Two loudspeakers ride on top of a conveyor pallet and are inspected there by a camera looking down, which wants a plain, light background. Each sits in a steel cup, 54 mm in diameter with an M4 thread in its base; cup and loudspeaker weigh 0.85 kg. With the deck's centre as datum, x along the line, the cups stand at (-5, 20) and (160, 20) mm. Four wooden legs, 35 mm square, support the deck at x = ±177, y = ±145, with pilot holes for 4 mm countersunk wood screws. The line leaves 450 x 380 mm for the deck. Hands load it all day, and nothing may catch on them. 50 are needed a year.

A flat panel with six holes at 50 a year is a laser job, in 5052-H32. It measures 400 x 340 mm, which covers the legs with 5 to 8 mm to spare along the edges, and has 18 mm corner radii for the hands that reach over it.

The screws ask for 4 mm of thickness: a countersunk M4 head is 2.5 mm high and would go right through 2 mm sheet. Stiffness agrees. Taken as a beam between the legs, the deck bends about 0.1 mm under both cups; at 2 mm it would be eight times as much, and the loudspeakers would tilt.

The cups are screwed from below and the legs from above, all with countersunk holes, so both faces stay smooth. White paint gives the camera its background.

The laser leaves the edges sharp, and hands would catch on them. Before painting, the outline is therefore chamfered by 0.5 mm all round, above and below.

CAD program (FreeCAD, mm):

```python
"""Upper deck."""

import FreeCAD as App
import Part
from FreeCAD import Vector

UP = Vector(0, 0, 1)
DOWN = Vector(0, 0, -1)
CLEARANCE = {3: 3.4, 4: 4.5, 5: 5.5, 6: 6.6, 8: 9}
PALLET_L = 400
PALLET_W = 340
PALLET_R = 18
UPPER_DECK_T = 4
EDGE_BREAK = 0.5  # for the hands that load the deck
PALLET_LEG_PITCH = (354, 290)
UPPER_HUBS = ((-5, 20), (160, 20))


def both(half):
    return (-half, half)


def spots(xs, ys, z):
    """Every point that the given x, y and z values make."""
    return [Vector(x, y, z) for x in xs for y in ys]


def hole(part, points, way, d, depth, mouth):
    """Holes in a face that looks toward way."""
    tools = []
    for point in points:
        drill = Part.makeCylinder(d / 2, depth, point, -way)
        sink = Part.makeCone(mouth / 2, d / 2, (mouth - d) / 2, point, -way)
        tools.append(drill.fuse(sink))
    return part.cut(tools)


def countersunk(part, points, way, m, thick):
    return hole(part, points, way, CLEARANCE[m], thick, mouth=2.24 * m)  # ISO 10642


thick = UPPER_DECK_T

deck = Part.makeBox(PALLET_L, PALLET_W, thick, Vector(-PALLET_L / 2, -PALLET_W / 2, 0))
corners = [e for e in deck.Edges if abs(e.CenterOfMass.z - thick / 2) < 0.01]
deck = deck.makeFillet(PALLET_R, corners)
outline = [e for e in deck.Edges if abs(e.CenterOfMass.z - thick / 2) > 1]
deck = deck.makeChamfer(EDGE_BREAK, outline)  # the outline, before painting
deck = hole(deck, spots(both(PALLET_LEG_PITCH[0] / 2), both(PALLET_LEG_PITCH[1] / 2), thick), UP, CLEARANCE[4], thick, mouth=8)
deck = countersunk(deck, [Vector(x, y, 0) for x, y in UPPER_HUBS], DOWN, 4, thick)

result = deck
Part.show(result)
```
